- Lets an M10 bolt clamp a bracket strap round a hollow upright without flattening it.
- Datum: the upright's axis, which the bolt crosses at right angles.
- Upright: round tube, 76.2 mm outside, 3.2 wall. It is drilled right through to suit this part, which is welded in at both ends.
- Strap: 3 mm steel with 11 mm holes. It must seat on the upright itself, so nothing may stand proud of the tube, welds included.
- Load: the full clamp of the bolt, whose stress area is 58 mm².
- The upright is painted after welding.
- Two per machine, 3,000 a year.

The sleeve works as a strut inside the upright: the bolt's clamp goes through it instead of squeezing the round wall.

Stock 5/8 inch tube suits for size, 15.88 mm outside with a 2.5 mm wall. I specify it in S355. Its bore of 10.88 mm passes the M10 bolt. Its section is 105 mm², 1.8 times the bolt's stress area.

That would be too little in S235. An M10 bolt of the usual class 8.8, fully tightened, clamps with about 30 kN. This puts 286 MPa on the sleeve, 22% over S235's yield of 235 MPa. In S355 the same size bears 37 kN before it yields.

The length follows from the upright's curve. At the sleeve's rim, 7.94 mm off the bolt's axis, the tube measures √(76.2² − 15.88²) = 74.5 mm across. I take off 0.5 mm at each end, which gives 73.5 mm. The sleeve then stays below the surface, and its weld can be dressed flush for the strap to seat.

Sawing to length is the only operation before welding.

CAD program (CadQuery, mm):

```python
"""Strap sleeve. Z runs along the bolt from one end of the sleeve; the upright's axis crosses it at half the length."""

import cadquery as cq

BOLT_TUBE_D = 15.88
BOLT_TUBE_WALL = 2.5  # in S355; S235 would yield under the bolt's full clamp
BOLT_TUBE_SUNK = 0.5  # at each end, under the strap, which must seat on the upright itself
MAST_D = 76.2
STRAP_SLEEVE_L = round((MAST_D ** 2 - BOLT_TUBE_D ** 2) ** 0.5 - 2 * BOLT_TUBE_SUNK, 1)


def ring(d, bore, length):
    return cq.Workplane("XY").circle(d / 2).circle(bore / 2).extrude(length)


length = STRAP_SLEEVE_L

result = ring(BOLT_TUBE_D, BOLT_TUBE_D - 2 * BOLT_TUBE_WALL, length)
```
